One upright carries the low spray head of a robot on a turning plate. Datum: pan axis, x forward, z from the turning plate's top; the upright's head-side face is at y = 46.

- Turning plate: M4 screws from below at x = ±18 and ±28, y = 50.
- Tilt shaft at x = 51, z = 94.1: Ø22 pilot, turned to 21.96, 4 mm long; four M4 evenly spaced on a Ø39 circle, the first 80° up from forward. A cable bush fits the Ø22 hole from the other side.
- A hose and two cables, up to Ø6, cross under the upright at x = −3 to 6, z = 6.
- A cover behind is fixed by M4 at (−24, 24.1) and (34, 36.1).
- Up to z = 12 a cover's slot leaves 69 × 8.9 mm.
- Load: 100 N along y, up to 324 mm above the foot.
- Visible, wiped with disinfectant; 20 a year.

The slot in the cover allows 8.9 mm, and the sideways load wants all the thickness there is. The cheek is therefore 7.94 mm 6061-T6 plate, laser-cut, then bored to 22 H8 for the shaft's pilot, drilled, tapped and painted, with the bore and threads masked.

Its foot is 68 mm wide. From there the outline leans forward to a rounded head, 29 mm round the tilt axis, which backs the shaft's bolt circle. The Ø22 hole goes right through: the shaft's pilot fills half and the cable bush the rest.

A notch 22 mm wide and 14 mm high in the foot lets the hose and cables cross. It leaves 46 mm, the weakest section: 100 N × 324 mm over 46 × 7.94²/6 mm³ gives 67 MPa.

Four M4 threads, 10 mm deep, enter the foot's edge in pairs beside the notch. At that load each screw pulls about 32,400/3.97/4 = 2.0 kN.

The part in build123d (millimetres):

```python
"""Lower cheek. Heights here count from the turning plate's underside, so the foot stands at z = 7.94."""

import math
from build123d import *

SHEET_T = 3.04
CHEEK_T = 7.94
BRIDGE_T = 12.7
G18, G18_PITCH = 9.73, 0.907  # G1/8 pipe thread, ISO 228
PITCH = {3: 0.5, 4: 0.7, 5: 0.8, 6: 1, 8: 1.25, G18: G18_PITCH}
FLOOR_Z = 400
DECK_TOP = 970
DECK_T = 3
TOP_PLATE_Z = DECK_TOP - DECK_T - SHEET_T
PILOT = (22, 4)
FOOT_PCD = 39
JOINT_Z = 23
JOINT_T = 6
JOINT_TOP = JOINT_Z + JOINT_T
PAN_STANDOFF = 35
SHELF_SPACER = 20
UPPER_AT, LOWER_AT = (224, -200), (415, 0)
BRIDGE_Z = TOP_PLATE_Z - BRIDGE_T
UPPER_Z = BRIDGE_Z + JOINT_Z
SHELF_TOP = FLOOR_Z - SHELF_SPACER
LOWER_Z = SHELF_TOP + PAN_STANDOFF + JOINT_TOP
UPPER_PIVOT, MIDDLE_PIVOT, LOWER_PIVOT = (54, 241), (42, 194), (51, 102)
UPPER_TILT, MIDDLE_TILT, LOWER_TILT = -24, -40, 35
MAST_Y = 22.5
MAST_R = 29
PEDESTAL_TOP = 20
LOWER_MAST_Y, LOWER_MAST_W, LOWER_FOOT_X, LOWER_COVER_H = 46, 68, (-28, -18, 18, 28), 22
LOWER_TIES, CABLE_NOTCH = ((-24, 32), (34, 44)), (22, 14)
HEAD_Y = 74.5  # from the head's middle to its mast
UP = (0, 0, 1)
DOWN = (0, 0, -1)
FRONT = (0, 1, 0)
REAR = (0, -1, 0)
UNDER = (Align.CENTER, Align.CENTER, Align.MAX)


def spots(way, points):
    """Places whose z axis points along way: where a screw's head bears."""
    return [Location(Plane(p, x_dir=(0, 1, 0) if abs(way[0]) == 1 else (1, 0, 0), z_dir=way)) for p in points]


def among(places, inner):
    return [a * b for a in places for b in inner]


def polar(radius, angle):
    return radius * math.cos(math.radians(angle)), radius * math.sin(math.radians(angle))


def ring(pcd, z=0):
    return [(*polar(pcd / 2, 45 + 90 * k), z) for k in range(4)]


def drill(places, d, depth):
    with Locations(*places):
        Cylinder(d / 2, depth, align=UNDER, mode=Mode.SUBTRACT)


def tap(places, d, depth):
    """A blind thread, with its core hole three pitches deeper."""
    drill(places, d, depth)
    drill(places, round(d - PITCH[d], 1), depth + 3 * PITCH[d])


def across(y):
    """The upright plane at y, with the robot's x and z; its normal is -y."""
    return Plane.XZ.offset(-y)


def rounded(plane, size, r, places=((0, 0),)):
    with BuildSketch(plane) as sketch:
        with Locations(*places):
            if 2 * r >= min(size):
                SlotOverall(max(size), min(size), rotation=90 * (size[1] > size[0]))
            else:
                RectangleRounded(*size[:2], r)
    return sketch.sketch


def outline(plane, points, radii=0):
    """A polygon, with one radius or a radius for each corner."""
    radii = radii if isinstance(radii, (list, tuple)) else [radii] * len(points)
    turn = sum(a[0] * b[1] - a[1] * b[0] for a, b in zip(points, [*points[1:], points[0]]))
    with BuildSketch(plane) as sketch:
        Polygon(*(points if turn > 0 else points[::-1]), align=None)
        for point, r in zip(points, radii):
            if r:
                fillet(sketch.vertices().sort_by_distance((*point, 0))[0], r)
    return sketch.sketch


UPPER, LOWER = Pos(*UPPER_AT, UPPER_Z), Pos(*LOWER_AT, LOWER_Z)
PIVOTS = [UPPER * Pos(UPPER_PIVOT[0], -MAST_Y - HEAD_Y, UPPER_PIVOT[1]), UPPER * Pos(MIDDLE_PIVOT[0], MAST_Y + HEAD_Y, MIDDLE_PIVOT[1]),
          LOWER * Pos(LOWER_PIVOT[0], LOWER_MAST_Y - HEAD_Y, LOWER_PIVOT[1])]
TILTS, TILT_MIDDLES, FLIPS = (UPPER_TILT, MIDDLE_TILT, LOWER_TILT), (0, 0, LOWER_TILT), (0, 180, 0)
HEADS = [p * Rot(0, -a, 0) for p, a in zip(PIVOTS, TILTS)]
FRAMES = [h * Rot(f, 0, 0) for h, f in zip(HEADS, FLIPS)]
IN_HEAD = spots(REAR, [(0, HEAD_Y, 0)])[0]
HOUSINGS = [UPPER * Rot(0, 0, 135) * Rot(180, 0, 0), LOWER * Rot(180, 0, 0), *(f * IN_HEAD for f in FRAMES)]
SHAFT_TURNS = [180, 180, *((m - a) * (-1 if f else 1) for m, a, f in zip(TILT_MIDDLES, TILTS, FLIPS))]
SHAFTS = [h * Rot(0, 0, a) for h, a in zip(HOUSINGS, SHAFT_TURNS)]
LOWER_MAST_SCREWS = spots(DOWN, [(x, LOWER_MAST_Y + CHEEK_T / 2, 0) for x in LOWER_FOOT_X])
LOWER_TIE_SCREWS = spots(FRONT, [(x, LOWER_MAST_Y + CHEEK_T + LOWER_COVER_H, z) for x, z in LOWER_TIES])


def shaft_seat(turret, joint):
    """The pilot and four threads that take a joint's shaft."""
    seat = turret.inverse() * SHAFTS[joint]
    drill([seat], PILOT[0], CHEEK_T)
    drill(among([seat], spots(UP, ring(FOOT_PCD))), 4, CHEEK_T)


def lower_mast_outline(plane, foot, less=0):
    half, (x, z), r = LOWER_MAST_W / 2 - less, LOWER_PIVOT, MAST_R - less
    rise = PEDESTAL_TOP + 18
    corners = [(-half, foot), (half, foot), (half, PEDESTAL_TOP + 4), (x + r, z - 14), (x + r, z + r), (x - 16, z + r), (-half, rise)]
    return outline(plane, corners, [0, 0, 0, r, r, r, 10])


with BuildPart() as cheek:
    extrude(lower_mast_outline(across(LOWER_MAST_Y), CHEEK_T), amount=-CHEEK_T)
    extrude(rounded(across(LOWER_MAST_Y), (CABLE_NOTCH[0], 2 * CABLE_NOTCH[1]), 4, [(0, CHEEK_T)]), amount=-CHEEK_T, mode=Mode.SUBTRACT)
    shaft_seat(LOWER, 4)
    drill(LOWER_TIE_SCREWS, 4, 40)
    tap(among(LOWER_MAST_SCREWS, [Pos(0, 0, -CHEEK_T)]), 4, 10)

result = cheek.part
```
